- **Function:** presses a sliding balance weight against a compass needle, so that friction keeps its setting.
- **Datum:** the spring's upper face at the weight's axis.
- **Weight:** a rivet with a 1.2 mm shank. Its 1.6 mm shoulder bears on the datum face, and a 1.9 mm flange clamps from below.
- **Needle:** its underside lies 0.35 mm above the datum, less about 0.04 mm for paint. A 1.8 mm wide slot runs lengthwise under the weight. At the far end of travel the needle is only 5.5 mm wide, 6 mm beyond the rivet.
- **Hub:** its flange comes within 7.5 mm of the rivet's axis.
- **Force:** 1 to 5 N in all, with ±0.15 mm of error in height. The spring slides on the paint and mustn't scrape it.
- **Mass:** about 0.07 g, as it is part of the trim. Non-magnetic base material.
- **Supply:** 10,000 a year.

Two arms reach lengthwise from a 2 mm seat, so the force is even on both sides of the rivet. I choose phosphor bronze, non-magnetic and springy, 0.15 mm thick, cut and bent in a progressive die and nickel plated.

Each 4 mm arm rises at 5° as fitted, which brings its knee to the needle 0.35 mm above the seat. The arms are bent 3° further when free. With the paint that gives 0.25 mm of deflection, and 3EIδ/L³ (L = 4.3 mm, shoulder to knee) gives about 1.3 N an arm, 2.7 N in all. At ±0.15 mm the total runs from 1.1 to 4.3 N.

Its 4.5 mm width puts 1.35 mm each side of the slot and fits the needle's narrow end. Past the knees, 0.7 mm toes turn down by 20°, which keeps the end edges off the paint.

The strip is 11.9 mm long and clears the hub by 1.5 mm. A 1.3 mm hole takes the shank.

The model, in CadQuery:

```python
"""Leaf spring. As fitted. The origin is in the seat's upper face; the two knees bear on the blade, either side of the slot."""

import math

import cadquery as cq

LEAF_W = 4.5
LEAF_T = 0.15
LEAF_HOLE = 1.3
LEAF_SEAT = 2
LEAF_ARM = 4
LEAF_TOE = 0.7
LEAF_ANGLE = 5  # of each arm, as fitted
TOE_ANGLE = 20  # the ends turn away, so that no cut edge scrapes the paint
LEAF_BEND_R = 0.5
LEAF_CORNER_R = 0.5


def polar(start, length, angle):
    """The point at a distance and an angle in degrees from start."""
    a = math.radians(angle)
    return (start[0] + length * math.cos(a), start[1] + length * math.sin(a))


outer_r = LEAF_BEND_R + LEAF_T
toe_dir = LEAF_ANGLE - TOE_ANGLE

# centres of the two bends
root = (LEAF_SEAT / 2, LEAF_BEND_R)
arm_end = polar(polar(root, LEAF_BEND_R, LEAF_ANGLE - 90), LEAF_ARM, LEAF_ANGLE)
knee = polar(arm_end, outer_r, LEAF_ANGLE - 90)

root_mid = LEAF_ANGLE / 2 - 90
knee_mid = LEAF_ANGLE - TOE_ANGLE / 2 + 90

leaf = (
    cq.Workplane("XZ")
    # upper face, from the seat to the toe
    .moveTo(0, 0)
    .lineTo(LEAF_SEAT / 2, 0)
    .threePointArc(
        polar(root, LEAF_BEND_R, root_mid), polar(root, LEAF_BEND_R, LEAF_ANGLE - 90)
    )
    .lineTo(*arm_end)
    .threePointArc(polar(knee, outer_r, knee_mid), polar(knee, outer_r, toe_dir + 90))
    .lineTo(*polar(polar(knee, outer_r, toe_dir + 90), LEAF_TOE, toe_dir))
    # lower face, back to the seat
    .lineTo(*polar(polar(knee, LEAF_BEND_R, toe_dir + 90), LEAF_TOE, toe_dir))
    .lineTo(*polar(knee, LEAF_BEND_R, toe_dir + 90))
    .threePointArc(
        polar(knee, LEAF_BEND_R, knee_mid), polar(knee, LEAF_BEND_R, LEAF_ANGLE + 90)
    )
    .lineTo(*polar(root, outer_r, LEAF_ANGLE - 90))
    .threePointArc(polar(root, outer_r, root_mid), (LEAF_SEAT / 2, -LEAF_T))
    .lineTo(0, -LEAF_T)
    .close()
    .extrude(LEAF_W / 2, both=True)
    .faces(">X")
    .edges("not |Y")
    .fillet(LEAF_CORNER_R)
    .mirror("YZ", union=True)
    .faces("<Z")
    .workplane(origin=(0, 0, 0))
    .hole(LEAF_HOLE)
)

result = leaf
```
